- Two of these hold a clutch's plates 20 mm apart, one along each side of the 70 × 56 mm housing.
- Datum: the housing's centre, on the back plate's inside.
- A disc turns to within 26 mm of the centre line.
- Both plates are fixed by M3 × 10 screws at 31.5 mm across, ±24.5 mm up.
- Two more M3 × 10 screws, at 31 mm across and ±16 mm up, clamp this part and the 2.5 mm back plate to a support with 5 mm of thread. Their heads are 5.7 mm across. A key comes straight through the front cover.
- A spring's end, a strip 5 mm wide, lies 13.2 to 18.2 mm above the datum and reaches out to 33.5 mm from the centre. It needs a stop 21.25 mm up, against 15 N.
- Sweat may reach it. 40 a year.

The part is a spacer, a clamp and a spring stop at once. A bar 7 × 56 × 20 mm fills the housing's edge and stays 2 mm clear of the disc. It is sawn from 6061 flat bar. Both faces that meet the plates are milled, since they set the 20 mm gap.

A pocket, 42.5 mm long and 6 mm deep, opens inward and toward the cover. Its depth clears the 5.7 mm screw heads and the spring's end, and leaves a 1 mm outer wall. Its end wall lies 21.25 mm from the middle and is the spring's stop.

The pocket leaves a 2 mm foot. The clamping screws press on this foot, metal on metal, and 10 - 2 - 2.5 = 5.5 mm of each remains for the thread below.

The ends beyond the pocket stay solid, 6.75 mm long. Each has one through hole, tapped M3 for 9 mm from both faces. The pocket's 2.2 mm corners suit a small end mill. The shape is symmetrical, so one part serves both sides.

The model, in CadQuery:

```python
"""Side spacer. Its pocket faces -X, and is open toward the cover.

Origin: the middle of its face on the back plate, 31.5 mm along +X from the housing's centre. Y is up, and Z runs toward the cover.
"""

import cadquery as cq

SIDES = (-1, 1)
CLEAR = {3: 3.4, 4: 4.5, 5: 5.5, 6: 6.2}
TAP_DRILL = {2: 1.6, 3: 2.5, 4: 3.3}
PLATE_W = 70
PLATE_H = 56
GAP = 20
SPACER_T, SPACER_HOLE_Y, MOUNT_X, MOUNT_Y = 7, 24.5, 31, 16
SPACER_X = (PLATE_W - SPACER_T) / 2
SPACER_POCKET, SPACER_FOOT, SPACER_R, SPACER_TAP = (42.5, 6), 2, 2.2, 9  # length and depth of the pocket, what it leaves, its corners; depth of thread

tapped = [(0, y * SPACER_HOLE_Y) for y in SIDES]

spacer = (
    cq.Workplane("XY")
    .box(SPACER_T, PLATE_H, GAP, centered=(True, True, False))
    .faces(">Z").workplane(origin=(0, 0, 0))
    .pushPoints([(MOUNT_X - SPACER_X, y * MOUNT_Y) for y in SIDES])
    .hole(CLEAR[3])
    .pushPoints(tapped)
    .hole(TAP_DRILL[3])
)
for end in ("<Z", ">Z"):
    spacer = (
        spacer.faces(end).workplane(origin=(0, 0, 0))
        .pushPoints(tapped)
        .hole(3, SPACER_TAP)  # M3 from both ends
    )

pocket = (
    cq.Workplane("YZ", origin=(-SPACER_T / 2, 0, 0))
    .center(0, SPACER_FOOT + GAP)
    .rect(SPACER_POCKET[0], 2 * GAP)
    .extrude(SPACER_POCKET[1])
    .edges("|X")
    .fillet(SPACER_R)
)

result = spacer.cut(pocket)
```
